The cutter head of a tracked mulcher hangs from the chassis by two of these, one near each side, and swings up by some 30 degrees. Each joins the welded steel head to a pivot ring.

Positions are in mm from the pivot's axis, forward and up:
- Pivot ring: steel, 102 outside diameter, 30 long, welded in. It is bored after welding.
- The head's rear sheet runs from (109, -210) up to (109, -40), on to (158, 54) and to (241, 126).
- A 40 mm square cross tube runs along the head's back, centred on (89, -190).
- Behind the axis, stay within 120 mm of it all through the swing, and within 95 mm of it wherever that is more than 50 mm behind: weld nuts and bolt ends on the chassis wall's inner face begin at 99 mm.

Loads: the head weighs about 80 kg. If it snags while the machine reverses, the tracks pull with 3.7 kN, and one side may take it all.

Both sides must match. 600 pieces a year.

All the loads except side knocks lie in one upright plane, so a flat plate set on edge is the right form. I use 6 mm S355, laser-cut, which makes both sides alike without a jig for the outline.

The front edge follows the head's rear sheet over three faces, and the foot stands on the cross tube. The long, cranked weld line spreads the pull into thin sheet, and the tube takes what the sheet can't.

The hole is 102.4 mm, an easy fit for the ring, since the true bore is cut after welding. Round it the plate keeps nearly 17 mm at the narrowest place. With 3.7 kN on one side, two such necks of 17 x 6 mm see 18 N/mm². That leaves plenty for shocks and sideways bending. Behind the axis the plate ends at 68 mm with large rounded corners. All through the swing, what lies more than 50 mm behind the axis stays within 76 mm of it. The lower edge reaches 116 mm, right under the axis with the head at its lowest.

The part in CadQuery (millimetres):

```python
"""Arm. x is forward, z up; the origin lies on the cutting rotor's axis, 326 forward of the pivot's axis and 126 below it."""

import cadquery as cq

PIVOT = (531, 340)  # the pivot's axis; like ROTOR, measured on the whole machine
ROTOR = (857, 214)
CROSS = 40
HOOD = [(-217, -84), (-217, 86), (-168, 180), (-85, 252), (29, 258), (136, 210), (159, 177)]
ARM_T = 6
BOSS_D = 102
BACKBONE = (-237, -64)


def less(point, origin):
    return point[0] - origin[0], point[1] - origin[1]


ARM_PIVOT = less(PIVOT, ROTOR)

(x, z), top = ARM_PIVOT, BACKBONE[1] + CROSS / 2
tip = cq.Vector(*HOOD[2]) + (cq.Vector(*HOOD[3]) - cq.Vector(*HOOD[2])) * 0.85
rounded = [(x - 4, z + 87, 3), (x - 4, z + 70, 3), (x - 68, z + 60, 56), (x - 68, z - 40, 62)]

arm = (
    cq.Workplane("XZ")
    .polyline(
        [(HOOD[0][0], top), HOOD[1], HOOD[2], (tip.x, tip.y)]
        + [(u, v) for u, v, r in rounded]
        + [(BACKBONE[0] - CROSS / 2 + 6, top)]
    )
    .close()
    .moveTo(x, z)
    .circle(BOSS_D / 2 + 0.2)
    .extrude(ARM_T / 2, both=True)
)
for u, v, r in rounded:
    arm = arm.edges("|Y").edges(cq.selectors.NearestToPointSelector((u, 0, v))).fillet(r)

result = arm
```
